This body encloses the 10 kV winding of one transformer phase. Datum: limb axis at mid-height; front is -y.

1. The winding lies between radii 137 and 163 about y -46 and y 62, with straight sides between, and is flat in front at y -213. Its four sections end at z ±248. A glass skin, 3 thick and 590 high, lines the bore.
2. Threaded bushes have their contact faces at y -262 and reach back to y -232; leads run behind them. Two M10 bushes, 20 in diameter: x 0, z ±230. Six M8, 16 in diameter: x -23 at z 50, 10, -30; x 23 at z 30, -10, -50.
3. The next coil's axis is 360 away; the yokes lie at z ±328.
4. Tests: 28 kV AC, 75 kV impulse. Up to 155 °C.
5. Pads press each end with about 1 kN at four places.
6. 1,800 a year.

Air bubbles beside 10 kV turns would discharge, so filled epoxy is cast under vacuum round the finished winding. The winding mandrel stays in as the inner mould.

The outside follows the winding at radius 166, which gives 3 mm of cover and leaves 28 of air to the next coil. The body is 590 high: 47 of resin past the last turns, then 33 of air to the yokes.

In front the barrel runs into a flat pad, 100 wide at y -240. It buries the leads and the last 8 mm of each bush. Round the rest of each bush stands a boss 21 high, which lengthens the surface path between live contacts. The bosses are 36 and 28 across at the root. The bushes stand 1 proud, so that bolted copper bears on metal and not on resin.

The mould's front plate draws forward, hence 8° of draft on the bosses. The sides part left and right and need none. Pad corners are rounded by 6 and rims by 2.

The part in CadQuery (millimetres):

```python
"""HV casting."""

import cadquery as cq
from math import acos, atan2, cos, degrees, dist, hypot, radians, sin, tan

COIL_H = 590
ARC_FRONT, ARC_REAR = -46, 62  # centres of the oblong coils' ends; the rear one leaves room for the LV bars
LV_FOIL_H = 560
HV_STRIP, HV_LAYERS = (2.8, 1.9), 11
HV_BORE, HV_R, HV_EDGE = 134, 166, 2
HV_SKIN, MESH_T, MESH_COLLAR, MESH_COLLAR_H = 3, 1, 10, 16
LAYER_T = (HV_R - HV_BORE - 2 * HV_SKIN) / HV_LAYERS
SECTION_H, SECTION_Z, SECTION_FLAT, SECTION_FLAT_W = 110, (-193, -67, 67, 193), -213, 60
PAD_Y, PAD_W, PAD_R = -240, 100, 6
BOSS_H, BOSS_DRAFT, TERMINAL_BOSS_D, TAP_BOSS_D = 21, 8, 36, 28
INSERT_L = 30
INSERT_R = 1
INSERT_PROUD = 1
WAIST_FROM = 22
WAIST_W = 4
WAIST_DEPTH = 1.5
TERMINAL_THREAD, TAP_THREAD = 10, 8
INSERT_D = {TAP_THREAD: 16, TERMINAL_THREAD: 20}
CONTACT_Y = PAD_Y - BOSS_H - INSERT_PROUD
TERMINAL_Z = 230
TERMINALS = [(0, TERMINAL_Z), (0, -TERMINAL_Z)]
TAP_X, TAP_STEP, TAP_COUNT = 23, 20, 6
TAPS = [(TAP_X if k % 2 else -TAP_X, ((TAP_COUNT - 1) / 2 - k) * TAP_STEP) for k in range(TAP_COUNT)]  # the link bridges two neighbours
LINE_RUNS = [((0, TERMINAL_Z), (0, SECTION_Z[3]), 0), ((0, -TERMINAL_Z), (0, SECTION_Z[0]), 0)]
TAP_RUNS = [(tap, ((k // 2 - 1) * TAP_X, SECTION_Z[2 - k % 2]), k // 2) for k, tap in enumerate(TAPS)]
COIL_LEAD_W, COIL_LEAD_T, COIL_LEAD_HEAD, COIL_LEAD_FOOT, COIL_LEAD_BEND = 4, 1.5, 14, 9, 1.5
TAP_WELL, MESH_WINDOW = (12, 14), (58, 400)  # where turns and mesh part round the leads
JUMPER_L, JUMPER_FOOT, JUMPER_BEND = 60, 18, 6
JUMPER_Z, SECTION_GAP = (SECTION_Z[2] + SECTION_Z[3]) / 2, SECTION_Z[3] - SECTION_Z[2] - SECTION_H


def polar(r, angle):
    return r * cos(radians(angle)), r * sin(radians(angle))


def oblong(r):
    """A coil's outline at radius r."""
    return (
        cq.Workplane("XY")
        .center(0, (ARC_FRONT + ARC_REAR) / 2)
        .slot2D(ARC_REAR - ARC_FRONT + 2 * r, 2 * r, 90)
    )


def padded(r, pad_y, pad_w):
    """A coil's outline at radius r with a flat pad at the front, whose flanks are tangent to the barrel."""
    reach = ARC_FRONT - pad_y
    angle = degrees(atan2(pad_w / 2, reach) + acos(r / hypot(pad_w / 2, reach)))
    along, across = polar(r, angle)
    mid_along, mid_across = polar(r, (angle + 90) / 2)
    return (
        cq.Workplane("XY")
        .moveTo(-pad_w / 2, pad_y)
        .lineTo(pad_w / 2, pad_y)
        .lineTo(across, ARC_FRONT - along)
        .threePointArc((mid_across, ARC_FRONT - mid_along), (r, ARC_FRONT))
        .lineTo(r, ARC_REAR)
        .threePointArc((0, ARC_REAR + r), (-r, ARC_REAR))
        .lineTo(-r, ARC_FRONT)
        .threePointArc((-mid_across, ARC_FRONT - mid_along), (-across, ARC_FRONT - along))
        .close()
    )


def bent_bar(points, radius, width, thickness):
    """Flat bar along a centre line of (y, z) points; radius is the inside one."""
    corners = [cq.Vector(*point) for point in points]
    path = cq.Workplane("YZ").moveTo(*points[0])
    for before, corner, after in zip(corners, corners[1:], corners[2:]):
        way_in, way_out = (corner - before).normalized(), (after - corner).normalized()
        setback = (radius + thickness / 2) * tan(way_in.getAngle(way_out) / 2)
        start, end = corner - way_in * setback, corner + way_out * setback
        path = path.lineTo(start.x, start.y).tangentArcPoint((end.x, end.y), relative=False)
    path = path.lineTo(*points[-1]).wire().val()

    start, second = (cq.Vector(0, *point) for point in points[:2])
    profile = cq.Plane(origin=start, xDir=(1, 0, 0), normal=second - start)
    return cq.Workplane(profile).rect(width, thickness).sweep(path).val()


def insert_blank(thread):
    """The contact face is z = 0. The resin grips the knurled barrel against turning and the waist against pull; the rounded end eases the field."""
    d = INSERT_D[thread]
    waist = (
        cq.Workplane("XY", origin=(0, 0, -WAIST_FROM - WAIST_W))
        .circle((d + 1) / 2)
        .circle(d / 2 - WAIST_DEPTH)
        .extrude(WAIST_W)
    )
    return (
        cq.Workplane("XY")
        .circle(d / 2)
        .extrude(-INSERT_L)
        .faces("<Z")
        .edges()
        .fillet(INSERT_R)
        .cut(waist)
        .val()
    )


def oblong_tube(r, wall, height):
    return oblong(r + wall).extrude(height / 2, both=True).cut(oblong(r).extrude(height / 2, both=True))


COIL_LEAD_SEATS = [
    cq.Location((x, CONTACT_Y + INSERT_L, z), (0, 1, 0), degrees(atan2(to_x - x, to_z - z)))
    for (x, z), (to_x, to_z), _ in LINE_RUNS + TAP_RUNS
]
JUMPER_SEATS = [(HV_BORE + HV_SKIN + HV_STRIP[1] / 2, (ARC_FRONT + ARC_REAR) / 2, side * JUMPER_Z) for side in (-1, 1)]


def section_outline():
    """The layers bulge behind the pad, where the turns cross over."""
    return padded(HV_R - HV_SKIN, SECTION_FLAT, SECTION_FLAT_W)


def make_hv_section():
    bore = oblong(HV_BORE + HV_SKIN).extrude(SECTION_H / 2, both=True)
    return section_outline().extrude(SECTION_H / 2, both=True).cut(bore)


def make_tapped_hv_section():
    """Two wells lay the tapped turns bare, one and two layers down."""
    section = make_hv_section()
    for _, (x, _), layers in TAP_RUNS[2::2]:
        well = cq.Workplane("XY").box(TAP_WELL[0], layers * LAYER_T, TAP_WELL[1], centered=(True, False, True))
        section = section.cut(well.translate((x, SECTION_FLAT, 0)))
    return section


def make_hv_mesh_collars():
    """The inner mesh's collars carry and space the sections."""
    ends = [z + side * SECTION_H / 2 for z in SECTION_Z for side in (-1, 1)]
    faces = [ends[0] - MESH_COLLAR_H, *ends, ends[-1] + MESH_COLLAR_H]
    collars = []
    for low, high in zip(faces[::2], faces[1::2]):
        collar = oblong_tube(HV_BORE + HV_SKIN, MESH_COLLAR, high - low).translate((0, 0, (low + high) / 2))
        for seat in JUMPER_SEATS:
            if low < seat[2] < high:
                gap = cq.Workplane("XY").box(2 * MESH_COLLAR, JUMPER_L + MESH_COLLAR, SECTION_GAP)
                collar = collar.cut(gap.translate(seat))
        collars.append(collar)
    return collars


def make_hv_outer_mesh():
    """Dry, open glass mesh that keeps the resin skin from cracking; it is cut away behind the pad, where the leads come out."""
    # Its weave, through which the resin flows, is drawn as a plain wall
    window = cq.Workplane("XY").box(MESH_WINDOW[0], MESH_T, MESH_WINDOW[1], centered=(True, False, True))
    return (
        section_outline()
        .offset2D(MESH_T, "arc")
        .extrude(LV_FOIL_H / 2, both=True)
        .cut(section_outline().extrude(LV_FOIL_H / 2, both=True))
        .cut(window.translate((0, SECTION_FLAT - MESH_T, 0)))
    )


def coil_lead_path(run):
    """From an insert's back (origin) along the pad, in to its turn."""
    bush, joint, layers = run
    near, far = COIL_LEAD_T / 2, SECTION_FLAT + layers * LAYER_T - CONTACT_Y - INSERT_L - COIL_LEAD_T / 2
    knee = dist(bush, joint) - COIL_LEAD_FOOT / 2
    return [(near, -COIL_LEAD_HEAD / 2), (near, knee), (far, knee), (far, knee + COIL_LEAD_FOOT)]


def winding_lead(run):
    return bent_bar(coil_lead_path(run), COIL_LEAD_BEND, COIL_LEAD_W, COIL_LEAD_T)


def jumper_path():
    end, level = JUMPER_L / 2, (SECTION_GAP - HV_STRIP[0]) / 2
    return [(-end, -level), (JUMPER_FOOT - end, -level), (end - JUMPER_FOOT, level), (end, level)]


def make_section_jumper():
    """A length of the winding strip on the inner mesh, from the first turn of one section to that of the next."""
    return bent_bar(jumper_path(), JUMPER_BEND, HV_STRIP[1], HV_STRIP[0])


def hv_conductors():
    """A coil's sections, leads and jumpers in their places."""
    end_section, tapped_section = make_hv_section(), make_tapped_hv_section()
    sections = [end_section.translate((0, 0, SECTION_Z[k])) for k in (0, 3)]
    sections += [tapped_section.translate((0, 0, SECTION_Z[k])) for k in (1, 2)]
    leads = [winding_lead(run).moved(seat) for seat, run in zip(COIL_LEAD_SEATS, LINE_RUNS + TAP_RUNS)]
    jumper = make_section_jumper()
    return sections, leads, [jumper.moved(cq.Location(seat)) for seat in JUMPER_SEATS]


sections, leads, jumpers = hv_conductors()
casting = (
    padded(HV_R, PAD_Y, PAD_W)
    .extrude(COIL_H / 2, both=True)
    .edges("|Z and <Y")
    .fillet(PAD_R)
    .faces("|Z")
    .edges()
    .fillet(HV_EDGE)
    .cut(oblong(HV_BORE + HV_SKIN).extrude(COIL_H / 2, both=True))
)
for places, d, thread in ((TERMINALS, TERMINAL_BOSS_D, TERMINAL_THREAD), (TAPS, TAP_BOSS_D, TAP_THREAD)):
    boss = cq.Solid.makeCone(d / 2, d / 2 - BOSS_H * tan(radians(BOSS_DRAFT)), BOSS_H)
    blank = insert_blank(thread)
    for x, z in places:
        casting = casting.union(cq.Workplane(obj=boss.moved(cq.Location((x, PAD_Y, z), (1, 0, 0), 90))))
        casting = casting.cut(cq.Workplane(obj=blank.moved(cq.Location((x, CONTACT_Y, z), (1, 0, 0), 90))))
for inside in (*sections, *make_hv_mesh_collars(), make_hv_outer_mesh(), *leads, *jumpers):
    casting = casting.cut(inside)

result = casting
```
